A voltage indicator on a 12 kV switch picks up its signal through an electrode buried in the resin round each cable conductor. Design the electrode and its lead. Heights are below the rotor's axis; x runs from the conductor toward the tap.

- The conductor is upright, 30 mm in diameter, at x = 0.
- The tap is a brass M8 insert with a flat facing the conductor at x = 111 mm. It reaches from 93 mm up to 71 mm. The lead must connect to that flat.
- Resin round the conductor forms a cone, 87 mm in diameter at 132 mm and 70 mm at 172 mm. The gas reaches down to 124 mm.
- Between cone and tap the resin lies between radii of 116 and 132 mm about the rotor's axis, in a rib 20 mm wide. From x = 94 mm outward its underside is flat, at 93 mm.
- At least 5 mm of resin must cover the metal everywhere.
- Test voltage to the conductor: 75 kV impulse.
- Quantity: 6,000 a year.

One piece of 2 mm brass wire serves as both electrode and lead, so the only joint is the soldered one at the tap. It is bent lead first and ring last.

The ring has a mean radius of 31 mm and lies 135 mm below the axis. That leaves 31 − 1 − 15 = 15 mm of resin to the conductor, an average of 75 / 15 = 5 kV/mm at the impulse test. Outside it, over 10 mm remain to the cone's surface. The ring stops about 24° short of closing, which leaves room for the lead to come down into it and needs no second joint.

The lead leaves the tap level, 83 mm below the axis, with 9 mm of resin under it. A straight wire from the tap to the ring would have no resin under it near x = 94 mm. From x = 92 mm it slopes down between the gas and the outside air, then drops into the cone. Brass takes the bends and solders readily.

CAD program (build123d, mm):

```python
"""Screen ring."""

from functools import cache
from math import atan2, cos, degrees, radians, sin, sqrt
from build123d import *

RIB_H = -93
TAP_X = 118
INSERT_HEX = 14
SCREEN_WIRE, SCREEN_R, SCREEN_H, SCREEN_TAP_H = 2, 31, -135, RIB_H + 10


def polar(radius, angle, centre=(0, 0)):
    return centre[0] + radius * cos(radians(angle)), centre[1] + radius * sin(radians(angle))


def screen_path():
    """From the indicator tap along its rib, down inside the terminal's cone, and round the lower stem; 5 of resin or more covers it."""
    bend_r = 5
    drop_x = sqrt(SCREEN_R**2 + bend_r**2)
    leaves, start = polar(SCREEN_R, degrees(atan2(bend_r, SCREEN_R))), polar(SCREEN_R, -15)
    lead = [(TAP_X - INSERT_HEX / 2, SCREEN_TAP_H), (92, SCREEN_TAP_H), (64, -107), (drop_x, -121), (drop_x, SCREEN_H + bend_r)]
    with BuildLine() as path:
        FilletPolyline(*[(x, 0, h) for x, h in lead], radius=bend_r)
        TangentArc((drop_x, 0, SCREEN_H + bend_r), (*leaves, SCREEN_H), tangent=(0, 0, -1))
        ThreePointArc((*leaves, SCREEN_H), (-SCREEN_R, 0, SCREEN_H), (*start, SCREEN_H))
    return path.wire()


@cache
def make_screen_ring():
    """The capacitive electrode round a lower stem, with its lead to the indicator tap."""
    with BuildPart() as ring:
        with BuildSketch(Plane((TAP_X - INSERT_HEX / 2, 0, SCREEN_TAP_H), z_dir=(1, 0, 0))):
            Circle(SCREEN_WIRE / 2)
        sweep(path=screen_path())
    return ring.part


result = make_screen_ring()
```
